- Shows the transformer's rating data at one end of the unit, readable for its whole life.
- Fixed to an upright steel carrier 190 × 90 and 5 thick, which is painted.
- From the carrier's centre, its four holes are at ±73 across and ±31 up, for rivets 3 in diameter with heads 5.2 across.
- The plate must stay within the carrier's outline, and people handle the unit near its edges.
- No load beyond its own weight.
- Indoors, −25 to 40 °C, with dust that is blown or wiped off once a year.
- One a unit, 300 a year.

What matters is that the data stay legible through years of dust and wiping. Stainless sheet needs no paint or plating that could wear away with the marking, so the bare plate is the finished surface. Left blank, though, the plate would show no data at all, and printed data could wear off. So before it is riveted on, the data are laser engraved into its front, 0.1 deep, within the middle 140 × 70, which keeps them clear of the rivet heads. Letters 3 high, at 5 from line to line, leave room for 14 lines, as 13 × 5 + 3 = 68. Each plate bears its own unit's serial number, so the text goes to the laser unit by unit, and the program builds the plate without the letters. At 300 a year, laser cutting makes outline and holes in one pass without a tool.

The plate measures 160 × 76. That puts its edge 7 mm beyond the rivet centres both ways, so the 5.2 heads sit 4.4 inside the edge. On the carrier it leaves a border of 15 at the ends and 7 above and below, and no thin edge sticks out to catch a sleeve. The corners are rounded to 2 for the same reason.

A thickness of 1 mm is enough, because the 5 mm carrier backs the whole plate. The holes are 3.1, which lets the 3 mm rivets drop in.

The part in build123d (millimetres):

```python
"""Rating plate."""

from build123d import *

SHEET_CORNER = 2
RATING_L, RATING_H, RATING_T, RATING_RIVETS = 160, 76, 1, (146, 62)
RIVET_D = 3
CLEAR = {3: 3.1, 5: 5.5, 6: 6.6, 8: 9, 10: 11, 12: 13.5, 16: 17.5}
length = RATING_L
height = RATING_H
thick = RATING_T

with BuildPart() as plate:
    with BuildSketch():
        RectangleRounded(length, height, SHEET_CORNER)
        with GridLocations(*RATING_RIVETS, 2, 2):
            Circle(CLEAR[RIVET_D] / 2, mode=Mode.SUBTRACT)
    extrude(amount=thick)  # each unit's rating data are then laser engraved into the top face, 0.1 deep, within the middle 140 x 70

result = plate.part
```
